Two drone batteries, 3.4 kg each, stand side by side on a plywood tray and must not slide forward. Together they are about 131 mm wide. In a 3 g deceleration they push with 200 N. The tray has two M3 nuts, 18 mm ahead of the batteries' front face and 80 mm apart about the centre line, and about 45 mm of clear surface ahead of that face. The crew removes this part without tools at every battery change, so it will be handled several times a day. We need 100 a year.

An angle does the whole job: one leg lies on the tray and takes the screws, the other stands against both batteries. It is a sawn length of stock 6063-T6 section with two drilled holes and its corners and edges filed, so it needs no bending or tool of its own.

It is 110 mm long, which covers most of both packs' width. The foot is 30 mm, enough to put the holes 18 mm ahead of the batteries with metal beyond them, and it stays within the clear tray. The upright leg is 20 mm high.

The wall is 2 mm. If all 200 N acts at the top of the upright, the root sees 200 × 18 mm = 3.6 N m over a modulus of 73 mm³, or 49 MPa, far below yield.

The 3.4 mm holes clear M3 thumb screws, so the stop comes out by hand.

Sharp edges and the square corners of sawn ends can cut the crew's hands or a battery's wrapping. So the four free corners of the two legs are rounded to 3 mm, and all outer edges, the holes' too, are broken by 0.5 mm. That leaves 1 mm of the 2 mm wall flat between its two broken edges.

The model, in build123d:

```python
"""Front stop. It keeps the packs from sliding forward, and comes out with two thumb screws."""

from build123d import *

FRONT_STOP, STOP_SCREWS = (110, 30, 20, 2), (18, 80)  # length, foot, height and wall of the angle ahead of the packs; its screws stand so far ahead of them, and apart
CLEAR = {2: 2.2, 3: 3.4, 4: 4.5, 5: 5.5}
STOP_HOLES = [Pos(side * STOP_SCREWS[1] / 2, STOP_SCREWS[0]) for side in (1, -1)]
size = FRONT_STOP
holes = STOP_HOLES
d = CLEAR[3]
CORNER, EDGE_BREAK = 3, 0.5  # radius of the legs' free corners, and how far the outer edges are broken, for the crew's hands and the packs' wrapping

long, wide, high, wall = size
with BuildPart() as bar:
    with BuildSketch(Plane.YZ):
        Polygon((0, 0), (wide, 0), (wide, wall), (wall, wall), (wall, high), (0, high), align=None)
    extrude(amount=long / 2, both=True)
    with Locations(*holes):
        Cylinder(d / 2, 4 * wall, mode=Mode.SUBTRACT)
    fillet(bar.edges().filter_by(Axis.Z).group_by(Axis.Y)[-1] + bar.edges().filter_by(Axis.Y).group_by(Axis.Z)[-1], CORNER)
    root = Vector(0, wall, wall)  # the inside corner between the legs stays as it is, and so do the short lines across the wall
    chamfer([e for e in bar.edges() if e.length > 1.1 * wall and (e.center() - root).length > 0.1], EDGE_BREAK)

result = bar.part
```
